Two swivel castors at one end of a 68 kg laden robot need something to hang from, between the chassis columns. The same piece carries electronics on top.

Datum: the robot's centre, x across, y toward this end, mm.
- Columns clamp it with M6 studs at (±216.5, 126) and (±50, 248).
- Castor plates bolt on below at (±143, 186), four M8 each, 61.5 × 51.5 apart; the wheels trail by 30.
- When the robot leans on one pair, each castor pushes up with 334 N.
- Units screwed on from above with M3: a driver at (±62, 124 and 204), a board at (0 and ±79, 125 and 223), drop sensors at (±163.1, 243.4) and (±183.4, 230.7).
- The drop sensors look straight down at (±173.3, 237).
- The shell leaves ±227 in x and 261 in y, with a corner radius of 102.
- 3,000 a year, indoors.

The castor decides the thickness. It sits only 5 mm off the straight line between two columns 206 mm apart, so the plate works as a short beam. When the wheel's 30 mm trail points along that line, the moment reaches 334 × 124.8 × 111.6 / 206.4 = 22,500 N mm. Across the castor's 44 mm centre hole about 116 mm of plate is left, so 4 mm of steel sees 22,500 / (116 × 4² / 6) = 73 MPa. At 2 mm it would be 291 MPa, above S235's yield.

A flat laser-cut plate, zinc plated, is enough; it needs no bends. I tap M3 holes for both the driver and the board, so one piece serves either end of the robot, turned round. The M3 threads get eight turns in 4 mm. The castors' M8 holes are plain at 9 mm and take lock nuts on top. Each drop sensor looks through a 9 mm hole. The outer corners follow the shell at a radius of 101 mm.

CAD program (CadQuery, mm):

```python
"""Castor bridge."""

import math
import cadquery as cq

CLEAR = {3: 3.4, 3.5: 4, 4: 4.5, 5: 5.5, 6: 6.6, 8: 9}  # clearance holes
BRIDGE_T = 4
SIDES = (-1, 1)
COLUMNS = [(x * 216.5, 126) for x in SIDES] + [(x * 50, 248) for x in SIDES]
CASTORS = [(x * 143, 186) for x in SIDES]  # as far out as they can swivel inside the skirt
CASTOR_HOLES = (61.5, 51.5)
DRIVER_AT, DRIVER_HOLES = (0, 164), (124, 80)  # both bridges are tapped for the wheel driver and for the power board
POWER_Y, POWER_HOLES = 174, [(x * 79, y * 49) for x in (-1, 0, 1) for y in (-1, 1)]
DROP_R, DROP_ANGLE, DROP_PITCH = 92, 58, 24  # about the middle of each corner of the skirt: 81 ahead of a leading castor, and 30 outside its track
SKIRT_CORNER = (231.5 - 107, 266 - 107)  # the middle of a corner's arc


def grid(centre, pitches):
    return [(centre[0] + x * pitches[0] / 2, centre[1] + y * pitches[1] / 2) for x in SIDES for y in SIDES]


def in_corner(side, along=0.0):
    """Where a drop's place lies about the middle of a corner's arc, moved along the tangent."""
    a = math.radians(DROP_ANGLE)
    x = SKIRT_CORNER[0] + DROP_R * math.cos(a) + along * math.sin(a)
    y = SKIRT_CORNER[1] + DROP_R * math.sin(a) - along * math.cos(a)
    return side * x, y


DROP_EYES = [in_corner(side) for side in SIDES]
DROP_SCREWS = [in_corner(side, end * DROP_PITCH / 2) for side in SIDES for end in SIDES]
DRIVER_SCREWS = grid(DRIVER_AT, DRIVER_HOLES)
POWER_SCREWS = [(x, POWER_Y + y) for x, y in POWER_HOLES]
BRIDGE_TAPS = DRIVER_SCREWS + POWER_SCREWS + DROP_SCREWS

sheet = (
    cq.Workplane("XY")
    .center(0, (112 + 260) / 2)
    .rect(2 * 225.5, 260 - 112)
    .extrude(BRIDGE_T)
    .edges("|Z and >Y").fillet(101)
    .edges("|Z and <Y").fillet(6)
)

result = (
    sheet.faces(">Z").workplane(origin=(0, 0, 0))
    .pushPoints(COLUMNS).hole(CLEAR[6])
    .pushPoints([hole for castor in CASTORS for hole in grid(castor, CASTOR_HOLES)]).hole(CLEAR[8])
    .pushPoints(DROP_EYES).hole(9)
    .pushPoints(CASTORS).hole(44)
    .pushPoints([(0, POWER_Y)]).hole(80)
    .pushPoints(BRIDGE_TAPS).hole(3)
)
```
